Heat from a 20 W mat should go up into a shaker's platform, not down into its drive. This part insulates the mat's underside. Positions in mm from the platform's centre, y to the rear.
- The mat is 196 x 130 with 18 mm corners and 1 thick, stuck under the platform. The tray's floor lies 5 below the platform.
- Button-head screws, 7.6 across and 2.2 high, stand on the tray's floor at (±85, ±55).
- A 10 mm stud comes down 4 from the platform at (0, -11).
- Behind the stud, within 15 of the centreline, lie a thermistor, a thermal fuse and wires. The wires leave through a 25 mm wide grommet in the tray at (0, 52).
- The mat may reach 65 °C.
- It lifts off with the platform.
- 2,000 a year.

The space under the mat is 5 - 1 = 4 mm, and the foam is 4 mm thick, so it fills the gap without lifting the platform off its supports. Silicone sponge stands the mat's 65 °C. It is cut with a steel-rule die and glued to the mat, so both come away with the platform.

The outline is the mat's own, 196 x 130 mm with 18 mm corners, which covers the heated area to its edge. One notch, 38 mm wide, runs from y -20 to the rear edge and clears stud, thermistor, fuse, wires and grommet together. It leaves 4 mm beside the fuse and 6.5 mm beside the grommet. One open notch also lets the wires lie in place without being threaded through. Its inner corners have a 4 mm radius.

Four 9 mm holes drop over the screw heads with 0.7 mm to spare all round.

CAD program (OpenSCAD, mm):

```openscad
// Platform foam.

$fn = 96;

SPACER_L = 5;
POST_Y = -11;
STUD_ROOM = 18;
MAT_L = 196;
MAT_W = 130;
MAT_T = 1;
MAT_R = 18;
thickness = SPACER_L - MAT_T;
holes = [for (x = [-85, 85], y = [-55, 55]) [x, y]];
hole_r = 4.5;

slot_w = 38;
slot_y = POST_Y - STUD_ROOM / 2;
slot_r = 4;
eps = 0.01;

function arc(centre, r, start, end) =
    let (steps = $fn / 4)
    [for (i = [0 : steps])
        let (a = start + (end - start) * i / steps)
        centre + r * [cos(a), sin(a)]];

module outline() {
    x = MAT_L / 2 - MAT_R;
    y = MAT_W / 2 - MAT_R;
    inner_x = slot_w / 2 - slot_r;
    outer_x = slot_w / 2 + slot_r;
    top_y = MAT_W / 2 - slot_r;

    polygon(concat(
        arc([-x, -y], MAT_R, 180, 270),
        arc([x, -y], MAT_R, 270, 360),
        arc([x, y], MAT_R, 0, 90),
        // room for the post's stud, thermistor, fuse and wires
        arc([outer_x, top_y], slot_r, 90, 180),
        arc([inner_x, slot_y + slot_r], slot_r, 0, -90),
        arc([-inner_x, slot_y + slot_r], slot_r, -90, -180),
        arc([-outer_x, top_y], slot_r, 0, 90),
        arc([-x, y], MAT_R, 90, 180)
    ));
}

module foam() {
    difference() {
        linear_extrude(thickness) outline();
        for (place = holes)
            translate([place[0], place[1], -eps])
                cylinder(r = hole_r, h = thickness + 2 * eps);
    }
}

foam();
```
